Background: in a spin coater, suction passes from a hose inside the case to a filter outside. A vent valve must be able to let air into the same line. One block joins the three at the rear wall.

Datum: centre of the wall's opening, on its inner face; x and y as seen from inside, y up, in mm.

- Wall opening 16 diameter. Two M4 × 10 screws come through the 2 mm wall from outside, at (−10, −8.5) and (10, 8.5).
- Filter: G1/8, thread 6 long, entering from outside on the centre. It hangs on the block, 0.1 kg when full.
- Hose fitting: M5, thread 4 long, straight inward on the centre.
- Vent valve: M5 with a sealing ring, thread 4 long, 16 across, 30 long. It must stay dry although resist and acetone may pass.
- 85 kPa below ambient, no leaks.
- 500 a year.

Three sealed threads and two screws in a small space suit a solid block. It is milled from 6061 bar, 30 × 26 × 18 mm, and anodised against resist and acetone.

The main line runs straight through: G1/8 from the wall side, opening into an 8.8 mm bore 12.5 deep, and M5 from the inner side. Both can be cut from the two ends.

The valve's branch enters that wide bore 10 mm from the wall. It rises at 30° toward the upper left, so liquid that strays into it runs back and the valve stays dry. The block's upper left corner is cut to a facet square to the branch, 13 from the centre, where the valve's ring can seal.

The screws sit in two of the other corners, clear of the branch. Their holes are blind, threaded 9.5 deep for 8 mm of screw, so they open no path to the vacuum.

The model, in build123d:

```python
"""Manifold. Inside the rear wall: M5 from the hose inside the case through to G1/8 for the filter outside, M5 branch to the vent valve."""

import math
from build123d import *

PITCH = {3: 0.5, 4: 0.7, 5: 0.8, 26: 1.5, 28: 1}
G18_D = 9.73
G18_CORE = 8.8
G18_STUB, M5_STUB = 6, 4  # threads of the fittings
G18_TAP, M5_TAP = G18_STUB + 1.5, M5_STUB + 1.5
MANIFOLD_W, MANIFOLD_L, MANIFOLD_H, MANIFOLD_CORNER = 30, 18, 26, 1.5
MANIFOLD_SCREW_AT, MANIFOLD_TAP = [(-10, -8.5), (10, 8.5)], 9.5
BRANCH_Z, BRANCH_RISE = 10, 30  # the vent valve's branch rises, so that it drains
DRILL_POINT = 0.3  # its height to its diameter
DOWN = (Align.CENTER, Align.CENTER, Align.MAX)
FLIP = Rot(180, 0, 0)
VALVE_BRANCH = Rot(0, 0, -BRANCH_RISE) * Pos(-MANIFOLD_H / 2, 0, BRANCH_Z) * Rot(0, -90, 0)


def outline(corners):
    """A sketch through corners (x, y), each rounded if it has a third number."""
    with BuildSketch() as sketch:
        Polygon([corner[:2] for corner in corners], align=None)
        for x, y, radius in (corner for corner in corners if len(corner) == 3):
            fillet(sketch.vertices().sort_by_distance((x, y))[0], radius)
    return sketch.face()


def tap_drill(d, depth):
    """The room of a blind tapped hole below z = 0: thread, three pitches of core hole, drill point."""
    core, floor = (d - PITCH[d]) / 2, depth + 3 * PITCH[d]
    with BuildPart() as hole:
        section = outline([(0, 0), (d / 2, 0), (d / 2, -depth), (core, -depth), (core, -floor), (0, -floor - 2 * DRILL_POINT * core)])
        revolve(Plane.XZ * section, Axis.Z)
    return hole.part


def manifold_corners(stock=0):
    """Clockwise from the upper right, with stock all round; a facet for the vent valve takes the upper left corner."""
    x, y, r = MANIFOLD_W / 2 + stock, MANIFOLD_H / 2 + stock, MANIFOLD_CORNER + stock
    sin, cos = math.sin(math.radians(BRANCH_RISE)), math.cos(math.radians(BRANCH_RISE))
    return [(x, y, r), (x, -y, r), (-x, -y, r), (-x, (y - x * cos) / sin, r), (y * (sin - 1) / cos, y, r)]


with BuildPart() as manifold:
    extrude(outline(manifold_corners()[::-1]), amount=MANIFOLD_L)
    with Locations(FLIP):
        CounterBoreHole(5 / 2, G18_CORE / 2, MANIFOLD_L - M5_TAP)
        Hole(G18_D / 2, G18_TAP)
    with Locations(VALVE_BRANCH):
        Cylinder((5 - PITCH[5]) / 2, MANIFOLD_H / 2, align=DOWN, mode=Mode.SUBTRACT)
        Cylinder(5 / 2, M5_TAP, align=DOWN, mode=Mode.SUBTRACT)
    with Locations([Pos(*at) * FLIP for at in MANIFOLD_SCREW_AT]):
        add(tap_drill(4, MANIFOLD_TAP), mode=Mode.SUBTRACT)

result = manifold.part
```
